- Holds the aileron servo inside a left wing, and its cover flush with the lower skin. 150 a year.
- Datum: the servo shaft's axis, which runs spanwise 6.4 mm above the skin's outer face, at the arm's mid-plane.
- Servo case 30 × 30 × 10 mm: from 5 to 35 mm outboard, 22.5 mm ahead to 7.5 mm behind. Its two lugs, 1.6 mm thick, have holes 20 mm outboard, 26.5 mm ahead and 11.5 mm behind.
- Cover 60 × 52 × 1.2 mm, centred 15 mm outboard and 7 mm ahead, with screws at 52 × 44 mm.
- The 0.8 mm skin has a 61 × 53 mm window for it. The foam's pocket above is 68 × 60 mm, 14.4 mm deep from the outer face.
- The 22 mm arm swings below the shaft. Peak torque 1 N m.
- The servo must be replaceable from below.

At 1 N m the arm pushes with 45 N, and the lugs, 38 mm apart, see a couple of 26 N. Small screws in nylon take that, so the whole seat is one PA12 print.

A 65 × 57 mm plate overlaps the skin's window by 2 mm all round and is glued to its inside. Its lower face follows the skin's curve, which sintering gives at no extra cost.

A recess takes the cover with 0.3 mm of gap and leaves a floor 2.3 mm thick. The cover then lies flush within 0.3 mm: the frame follows the slope of the aileron's hinge, not quite that of the lower skin, so the cover's outboard end stands proud by that much and its inboard end lies as deep.

The servo goes in from below through an opening in that floor. Its lugs bear on two bosses with 1.7 mm pilots for 2.2 mm tapping screws. Four more bosses at the corners take the cover's screws. The opening runs on past the arm's side, so that arm and lead have room. The servo's bosses are the tallest and end 12.7 mm above the skin's outer face, inside the foam's pocket.

The model, in FreeCAD:

```python
"""Left servo frame, in the wing's own axes: x outboard from the aircraft's middle, y aft, z up from the chord plane.

The brief's datum, on the servo's shaft at the arm's mid-plane, lies at x 760, y 183, z 1.2. The frame is tilted there by 2.5 degrees, rear edge up,
and by 0.5 degrees, outboard end down.
"""

import math
import FreeCAD as App
import Part
from FreeCAD import Vector

BOND = 0.05
SEAM = 0.3
SMALL_PILOT = 1.7
ROOT_X, TIP_X = 125, 1140
ROOT_LE, ROOT_TE, TIP_LE, TIP_TE = -40, 315, 98, 273
WING_FOIL = (0.115, 0.03)  # thickness and camber inside the skin
SKIN = 0.8
AILERON = (680, TIP_X, 228, 760)
KNUCKLE = 2.3
ROD = 46
SERVO, SERVO_X, SERVO_Y, SERVO_DEPTH = (30, 30, 10), 5, -22.5, 6.4  # thin wing servo; its shaft lies so deep under the skin
SERVO_LUGS = ((20, -26.5), (20, 11.5))
LUG_T = 1.6
LUG_BOSS = 5.5
COVER, COVER_AT, COVER_T, COVER_SCREWS = (60, 52), (15, -7), 1.2, (52, 44)


def spline(points):
    curve = Part.BSplineCurve()
    curve.interpolate(Points=points, Parameters=[float(i) for i in range(len(points))])
    return curve.toShape()


def block(x, y, z):
    """A box between these pairs of coordinates."""
    return Part.makeBox(x[1] - x[0], y[1] - y[0], z[1] - z[0], Vector(x[0], y[0], z[0]))


def centred_block(at, length, width, z):
    """A box centred on this point in x and y, between this pair of heights."""
    x, y = at
    return block((x - length / 2, x + length / 2), (y - width / 2, y + width / 2), z)


def corners(x, y):
    return [(i * x / 2, j * y / 2) for j in (-1, 1) for i in (-1, 1)]


def foil_z(le, te, y, side, foil):
    """Height of a four-digit NACA section's upper (1) or lower (-1) side."""
    u = (y - le) / (te - le)
    half = 5 * foil[0] * (0.2969 * math.sqrt(u) - 0.126 * u - 0.3516 * u ** 2 + 0.2843 * u ** 3 - 0.1036 * u ** 4)
    camber = foil[1] * (1 - ((u - 0.4) / (0.4 if u < 0.4 else 0.6)) ** 2)
    return (camber + side * half) * (te - le)


def foil_side(x, le, te, side, out, foil, end=1):
    """One side of the section at x, moved outward by out, back to that share of the chord."""
    def point(u):
        return Vector(x, le + u * (te - le), foil_z(le, te, le + u * (te - le), side, foil))

    points = [Vector(x, le - out, 0)]
    for u in (end * (k / 16) ** 2 for k in range(1, 17)):
        way = point(u + 1e-6) - point(u)
        way.normalize()
        normal = Vector(0, -way.z, way.y) if u < end else Vector(0, 0, 1)
        points.append(point(u) + normal * (side * out))
    return points


def foil_section(x, le, te, out, foil, end=1):
    upper = foil_side(x, le, te, 1, out, foil, end)
    lower = foil_side(x, le, te, -1, out, foil, end)
    return Part.Wire([spline(upper), Part.LineSegment(upper[-1], lower[-1]).toShape(), spline(lower)])


def wing_plan(x):
    share = (x - ROOT_X) / (TIP_X - ROOT_X)
    return ROOT_LE + share * (TIP_LE - ROOT_LE), ROOT_TE + share * (TIP_TE - ROOT_TE)


def wing_z(x, y, side, out=SKIN):
    return foil_z(*wing_plan(x), y, side, WING_FOIL) + side * out


def wing_room(x0, x1, end=0.92):
    """The inside of the wing, less the glue line."""
    return Part.makeLoft([foil_section(x, *wing_plan(x), -BOND, WING_FOIL, end) for x in (x0, x1)], True, True)


class Surface:
    """Where a control surface's hinge and servo lie. The hinge runs just under the top skin; arm, rod and horn form a parallelogram."""

    def __init__(self, sizes, height):
        self.x0, self.x1, self.y, self.horn_x = sizes
        self.height = height
        self.slope = (height(self.x1, self.y, 1) - height(self.x0, self.y, 1)) / (self.x1 - self.x0)
        self.hinge = App.Placement(Vector(self.horn_x, self.y, self.axis_z(self.horn_x)),
                                   App.Rotation(Vector(0, 1, 0), -math.degrees(math.atan(self.slope))))
        x, front = self.horn_x + COVER_AT[0], COVER_AT[1] - COVER[1] / 2
        a, b = (self.z(x, front - ROD + y, -1) for y in (0, COVER[1]))
        drop = a - (b - a) * front / COVER[1] + SERVO_DEPTH
        self.shaft = Vector(0, -math.sqrt(ROD ** 2 - drop ** 2), drop)
        self.servo = self.hinge * App.Placement(self.shaft, App.Rotation(Vector(1, 0, 0), math.degrees(math.atan((b - a) / COVER[1]))))

    def axis_z(self, x):
        return self.height(self.x0, self.y, 1) - KNUCKLE + self.slope * (x - self.x0)

    def z(self, x, aft, side):
        """Height of the skin over the hinge's axis, so far aft of it."""
        return self.height(x, self.y + aft, side) - self.axis_z(x)


ON_WING = Surface(AILERON, wing_z)
COVER_HOLES = [(COVER_AT[0] + x, COVER_AT[1] + y) for x, y in corners(*COVER_SCREWS)]


def servo_seat():
    """The plate and bosses that carry a servo and its cover, about the servo's shaft."""
    plate = centred_block(COVER_AT, COVER[0] + 5, COVER[1] + 5, (-SERVO_DEPTH - 2, -SERVO_DEPTH + 3.5))
    bosses = [Part.makeCylinder(3.4, 9, Vector(x, y, -SERVO_DEPTH)) for x, y in COVER_HOLES]
    for x, y in SERVO_LUGS:
        bosses.append(Part.makeCylinder(3.4, SERVO_DEPTH + LUG_T / 2 + LUG_BOSS, Vector(x, y, -SERVO_DEPTH)))
        bosses.append(centred_block((x, y), 12, 11, (-SERVO_DEPTH, LUG_T / 2 + 1.5)))
    return plate.multiFuse(bosses).removeSplitter()


def servo_bay():
    """The room in that seat for cover, servo, arm and screws."""
    top = COVER_T - SERVO_DEPTH
    cover = centred_block(COVER_AT, COVER[0] + 2 * SEAM, COVER[1] + 2 * SEAM, (top - 5, top))
    cover = cover.makeFillet(3.3, [e for e in cover.Edges if e.BoundBox.ZLength > 4])
    rooms = [
        block((-8, SERVO_X + SERVO[0] + SEAM), (SERVO_Y - SEAM, SERVO_Y + SERVO[1] + SEAM), (-SERVO_DEPTH, SERVO[2] / 2 + SEAM)),
        block((-8, SERVO_X), (0, 13), (-SERVO_DEPTH, 0)),
    ]
    for x, y in SERVO_LUGS:
        rooms.append(centred_block((x, y), 8.6, 8, (-SERVO_DEPTH, LUG_T / 2)))
        rooms.append(Part.makeCylinder(SMALL_PILOT / 2, LUG_BOSS + 0.2, Vector(x, y, LUG_T / 2)))
    for x, y in COVER_HOLES:
        rooms.append(Part.makeCylinder(SMALL_PILOT / 2, 9.2, Vector(x, y, -SERVO_DEPTH)))
    return cover.multiFuse(rooms).removeSplitter()


frame = servo_seat().cut(servo_bay()).removeSplitter()
frame = frame.transformed(ON_WING.servo.toMatrix())
frame = frame.common(wing_room(AILERON[3] - 40, AILERON[3] + 70))

result = frame.removeSplitter()
Part.show(result)
```
